A driven wheel, 200 mm across and 60 wide, stands up through an opening in a robot's floor plate, and something fixed must keep its dirt, and any loose cable, apart from the tyre. From the floor plate's top under the axle, the axle is 65 mm up and moves 12 mm up or down with the suspension, and less than 1 mm fore and aft; M5 threads wait 122 mm ahead of and behind it, 3 mm outboard of the wheel's middle plane. The space ends 38 mm inboard of that plane at a gearbox, 43 mm outboard at a cover, and 223 mm up at a deck. The gearbox moves with the wheel. Its body reaches only 55 mm ahead of and behind the axle, 50 below it and, with its plate, 62 above it; a neck 70 mm across and the motor run on ahead, at least 5 mm further inboard than the body's face, and the motor's cables hang inboard of the wheel. Its output flange, 80 mm across, runs to the wheel's hub, which is 166 across and begins 33 mm inboard of the middle plane. It is a dry warehouse, with no load beyond a knock, and 600 are wanted each year.

An arch can stay open on the outboard side, since the cover closes it. Inboard it can't: the gearbox alone would leave 183 - 127 = 56 mm open above it and up to 107 - 55 = 52 at its ends, and a loose motor cable could reach the tyre there. So a cheek of 1 mm sheet, welded to the arch's inboard edge, closes that side. It stands 35 to 36 mm inboard of the wheel's middle plane, which keeps it 38 - 36 = 2 mm clear of the gearbox and 35 - 33 = 2 of the hub. Its notch, 90 wide and 120 high, passes the output flange, which reaches up to 65 + 40 + 12 = 117; it is open at the bottom, so that the guard drops over the flange from above. Behind the notch turns the hub, 83 in radius. Only once the wheel is raised by √(83² - 45²) - 65 = 5 mm does the tyre show there, and fully raised by up to √(45² + 77²) - 83 = 6 mm, in the notch's bottom corners, and a cable gets to those only by slipping under the gearbox. I cut the arch from 1.5 mm DC01 and the cheek from 1 mm, fold the arch six times, weld the cheek on from outside and zinc the whole.

Inside, the walls stand 107 mm from the axle and the roof 183 above the floor plate. With the wheel fully raised, 165 + 12 = 177, so 6 mm stays free above it, and about as much ahead and behind. The upper corners are cut by 60 mm slopes, which follow the tyre more closely than a square box and still leave 8 mm.

The arch is 75 wide, and 76 with its cheek: it covers the 60 mm tyre on both sides and fits between gearbox and cover. Its feet turn outward, away from the wheel, with one 5.5 mm hole in each, so both screws go in from above.

The model, in build123d:

```python
"""Wheel guard. The origin lies on the floor plate's top under the axle, 3 mm outboard of the wheel's middle plane; x points outboard.
GUARD_TOP counts from the ground, 35 mm below the floor plate's top."""

from build123d import *

UP = (0, 0, 1)
LEFT = (1, 0, 0)
BACK = (0, 1, 0)
SIDES = (1, -1)
UNDER_TOP = (Align.CENTER, Align.CENTER, Align.MAX)
CLEAR = {3: 3.4, 4: 4.5, 5: 5.5, 6: 6.6, 8: 9, 10: 11}  # ISO 273 medium


def at(x, y, z, up=UP, across=None):
    """A place whose z axis points along up."""
    return Plane((x, y, z), x_dir=across or (BACK if up[0] else LEFT), z_dir=up).location


SKIN, SKIN_R = 1.5, 2
GROUND = 25
FLOOR_T = 10
FLOOR_TOP = GROUND + FLOOR_T
GUARD_HALF = 107
GUARD_TOP = 218
GUARD_CHAMFER = 60
GUARD_IN, GUARD_OUT = 38, 37  # the arch's edges, from the line of its screws
CHEEK_T, NOTCH = 1, (90, 120)  # the cheek on the inboard edge, and its notch for the gearbox's output flange
GUARD_FOOT = 24
GUARD_HOLES = [(0, s * (GUARD_HALF + 15)) for s in SIDES]


def outline(*points):
    """A closed sketch through (x, y) or (x, y, corner radius)."""
    with BuildSketch() as sketch:
        with BuildLine():
            FilletPolyline(*[p[:2] for p in points], radius=[p[2] if len(p) > 2 else 0 for p in points], close=True)
        make_face()
    return sketch.sketch


def mirrored(*points):
    """An outline's right half, and its left half after it."""
    return [*points, *[(-p[0], *p[1:]) for p in reversed(points) if p[0]]]


def folded(points, t, r):
    """The section of a bent sheet: the points run along one face, and the metal lies to their left."""
    ways = [(Vector(*b) - Vector(*a)).normalized() for a, b in zip(points, points[1:])]
    near, far = [], []
    for k, point in enumerate(points):
        before, after = ways[max(k - 1, 0)], ways[min(k, len(ways) - 1)]
        mitre = Vector(-before.Y - after.Y, before.X + after.X) * (t / (1 + before.dot(after)))
        turn = before.cross(after).Z
        radii = (0, 0) if abs(turn) < 1e-9 else (r + t, r) if turn > 0 else (r, r + t)
        near.append((*point, radii[0]))
        far.append((point[0] + mitre.X, point[1] + mitre.Y, radii[1]))
    return outline(*near, *reversed(far))


def holes(points, d, z=None, depth=None, up=UP):
    """Holes along z: through all, or down from z."""
    with Locations(*[at(*p, z or 0, up) for p in points]):
        if depth:
            Cylinder(d / 2, depth, align=UNDER_TOP, mode=Mode.SUBTRACT)
        else:
            Hole(d / 2)


top = GUARD_TOP - FLOOR_TOP
arch = mirrored((GUARD_HALF + GUARD_FOOT, 0), (GUARD_HALF, 0), (GUARD_HALF, top - GUARD_CHAMFER), (GUARD_HALF - GUARD_CHAMFER, top))
lap = SKIN / 2  # the cheek covers half the arch's edge, and the weld lies on the other half
cheek = mirrored((NOTCH[0] / 2, NOTCH[1]), (NOTCH[0] / 2, SKIN), (GUARD_HALF + lap, SKIN),  # it ends above the floor, so that the feet lie flat
                 (GUARD_HALF + lap, top - GUARD_CHAMFER), (GUARD_HALF - GUARD_CHAMFER, top + lap))
with BuildPart() as part:
    extrude(Plane.YZ.offset(-GUARD_IN) * folded(arch[::-1], SKIN, SKIN_R), GUARD_IN + GUARD_OUT, dir=LEFT)
    extrude(Plane.YZ.offset(-GUARD_IN - CHEEK_T) * outline(*cheek), CHEEK_T, dir=LEFT)
    holes(GUARD_HOLES, CLEAR[5])

result = part.part
```
